Two of these carry the front of a folding repair stand, so 40,000 are needed a year. Each leg swings about a hinge near its inner end, and a strut meets it 328 mm further out. Both pivots are 12 mm steel sleeves, square to the leg, with 25.5 mm free between their washers. A rubber cap on the outer end touches the floor about 836 mm from the hinge.

With a heavy bicycle hung off centre the floor pushes up with 155 N, and the strut pushes back with about 630 N at 39° to the leg. Behind the hinge, a cover leaves a radius of 35.5 mm for the swinging tail. The leg must be light, and it gets wet and scraped.

The leg works mainly in bending. The moment is greatest at the strut's pivot: 155 N × 508 mm = 79 N m. A tall, narrow box puts its metal where that moment needs it, and its flat sides run well against washers.

I use extruded 6063-T6 box, 25 × 45 mm with a 2 mm wall and 5 mm corners. The width leaves 0.5 mm of play in the 25.5 mm gap. The pivot holes lie at mid height, where they cost little strength, and the bending stress there is about 30 MPa.

The leg is 860 mm long: 834 mm outward from the hinge, where the cap adds the rest, and 26 mm behind it. With half the height of 22.5 mm, the tail's corner sweeps 34.4 mm, which clears the cover.

It is sawn square, drilled 12.2 mm at both pivots in one jig so that their distance repeats, and anodised.

The part in CadQuery (millimetres):

```python
"""Leg."""

import cadquery as cq

PLAY = 0.2
TUBE_WALL = 2
LEG_W, LEG_H, LEG_R, LEG_L, LEG_TAIL, LEG_PIN = 25, 45, 5, 860, 26, 328
SLEEVE_D = 12


def bar(w, h, r):
    return (
        cq.Workplane("YZ", origin=(-LEG_TAIL, 0, 0))
        .rect(w, h)
        .extrude(LEG_L)
        .edges("|X")
        .fillet(r)
    )


def drilled(points, d, length=100):
    return cq.Workplane("XZ").pushPoints(points).circle(d / 2).extrude(length / 2, both=True)


leg = (
    bar(LEG_W, LEG_H, LEG_R)
    .cut(bar(LEG_W - 2 * TUBE_WALL, LEG_H - 2 * TUBE_WALL, LEG_R - TUBE_WALL))
    .cut(drilled([(0, 0), (LEG_PIN, 0)], SLEEVE_D + PLAY))
)

result = leg
```
